- This is the moving stop of a robot's base axis: a dog on the turning body pushes it along a slot until it meets a crush tube.
- Heights count from the flat seat on which it slides. The seat lies only under the side toward the base axis.
- The slot is 44.2 mm wide and 32 high. At its bottom it widens to 60 mm, up to 10.2 high.
- The dog is 50 mm wide, with its underside at 36 mm. The turning body above it starts at 58 mm.
- At exactly half a turn the dog must have pushed the stop about 45 mm from the middle.
- The crush tube is 30 mm square, has its underside at seat level, and resists with 80 kN.
- It must neither tip nor lift out of the slot.
- 600 a year, in a dusty shop.

The dog pushes high and the tube resists low, so the piece is bent as well as pushed. A joint between pin and shoe would sit just where the bending is greatest. I therefore mill both from one quenched and tempered 42CrMo4 bar, and blacken it.

- The pin is 39.8 mm across. Half of that plus half the dog makes the 45 mm.
- It ends at 55 mm, so the dog catches 19 mm of it and 3 mm stay free above.
- The push acts 13.5 mm above the shoe: 80,000 x 13.5 / 6,190 mm³ = 174 MPa at the root.
- The shoe is 44 wide and 32 high, so the whole end of the tube bears on it. Its 50 mm length steadies it in the slot.
- A foot 58 wide and 10 high runs in the slot's wider part, and keeps the piece from tipping out.

The part in OpenSCAD (millimetres):

```openscad
// J1 stop pin.

$fn = 96;

EDGE = 0.5;  // lead-in chamfer
EASY = 0.2;
STOP_PIN_D = 40;
STOP_PIN_H = 55;
STOP_SHOE_W = 44;
STOP_SHOE_LENGTH = 50;
STOP_SHOE_SOLE = 58;
STOP_SHOE_T = 10;
STOP_SHOE_R = 3;
STOP_BLOCK_H = 32;

module rounded(w, h, radius) {
    offset(r = radius)
        square([w - 2 * radius, h - 2 * radius], center = true);
}

// A round pin standing on z = 0, with its top edge chamfered.
module round_pin(d, h, edge = EDGE) {
    rotate_extrude()
        polygon([
            [0, 0],
            [d / 2, 0],
            [d / 2, h - edge],
            [d / 2 - edge, h],
            [0, h]
        ]);
}

union() {
    linear_extrude(STOP_BLOCK_H)
        rounded(STOP_SHOE_W, STOP_SHOE_LENGTH, STOP_SHOE_R);
    linear_extrude(STOP_SHOE_T)
        rounded(STOP_SHOE_SOLE, STOP_SHOE_LENGTH, STOP_SHOE_R);
    translate([0, 0, STOP_SHOE_T])
        round_pin(STOP_PIN_D - EASY, STOP_PIN_H - STOP_SHOE_T);
}
```
